- Job: a robot's cable bundle, about 22 mm across, runs up through a fixed steel tube on the turning axis. It twists 165° each way and slides a little. This part keeps it off the steel.
- Tube (datum: its lower end): bore 40 mm, 159 mm long, lower edge sharp, upper edge opened to 41 mm over the last 2 mm. Outside, the top narrows from 45 to 43 mm over the last 3 mm, to lead it into the seal.
- The part goes in from the top before the tube is mounted. The tube is then pushed upward through a shaft seal for 45 mm, so nothing at the top may be wider than that.
- It must stay put without glue or screws, and leave at least 33 mm free for the bundle.
- Greased wires, indoors, no load but the bundle's rubbing.
- Quantity: 600 a year.

Wires that twist and slide need a smooth, slippery wall with no sharp edge at either end. Acetal gives that and is springy enough to snap in.

The part is turned from tube whose 35 mm bore stays as bought, so only the ends are worked inside: rounded 2.5 mm at the top and 2 mm at the bottom. The body is 39.6 mm outside, which slides through the 40 mm bore and leaves a 2.3 mm wall.

A 43 mm flange rests on the tube's top, flush with the start of the tube's lead-in. It goes into the seal first, and the free lip of a 45 mm seal is 1 to 2 mm narrower than its shaft, so 43 to 44 mm. A 44 mm flange with a square edge would stand 0.5 mm proud of the lead-in and could cut the lip. The upper outer edge is therefore coned to 41 mm over 2 mm, which enters even a 43 mm lip freely. The bore's rounding at the top is held to 2.5 mm, as the cone leaves only 3 mm of wall there. Below the flange, a 12 mm land of 40.1 mm grips lightly and stops rattle. At the far end a barb of 40.8 mm springs out 0.6 mm beyond the tube's lower edge. Going in, it is squeezed by 0.8 / 40 = 2%, which acetal takes once without harm. A 3 mm taper leads it in.

The part in OpenSCAD (millimetres):

```openscad
// Tube liner. It snaps through the cable tube, so that the harness turns on rounded acetal.
//
// z = 0 is the tube's top, where the flange rests; the tube's lower end lies at z = -159 (length + collar_t).

$fn = 96;

tube_od = 45;
tube_bore = 40;
tube_collar_t = 4;
tube_length = 155;

liner_bore = 35;
liner_od = tube_bore - 0.4;
liner_seat = tube_bore + 0.1;
liner_barb = tube_bore + 0.8;
liner_land = 12;
liner_flange = tube_od - 2;
liner_lip = 4;
liner_top_r = 2.5;
liner_end_r = 2;

liner_barb_z = -tube_length - tube_collar_t - 0.6;
liner_end_z = liner_barb_z - liner_lip;

// A quarter circle about [x, y], counterclockwise from angle a.
function quarter(x, y, r, a, n = $fn / 4) =
    [for (i = [0:n]) [x + r * cos(a + 90 * i / n), y + r * sin(a + 90 * i / n)]];

liner_outside = [
    [liner_od / 2, liner_end_z],
    [liner_barb / 2, liner_barb_z - 1],
    [liner_barb / 2, liner_barb_z],
    [liner_od / 2, liner_barb_z],
    [liner_od / 2, -liner_land],
    [liner_seat / 2, -liner_land],
    [liner_seat / 2, 0],
    [liner_flange / 2, 0],
    [liner_flange / 2, liner_lip - 2],
    [liner_flange / 2 - 1, liner_lip]  // a cone, to open the shaft seal's lip
];
liner_inside = concat(
    quarter(liner_bore / 2 + liner_top_r, liner_lip - liner_top_r, liner_top_r, 90),
    quarter(liner_bore / 2 + liner_end_r, liner_end_z + liner_end_r, liner_end_r, 180)
);

module liner() {
    rotate_extrude()
        polygon(concat(liner_outside, liner_inside));
}

liner();
```
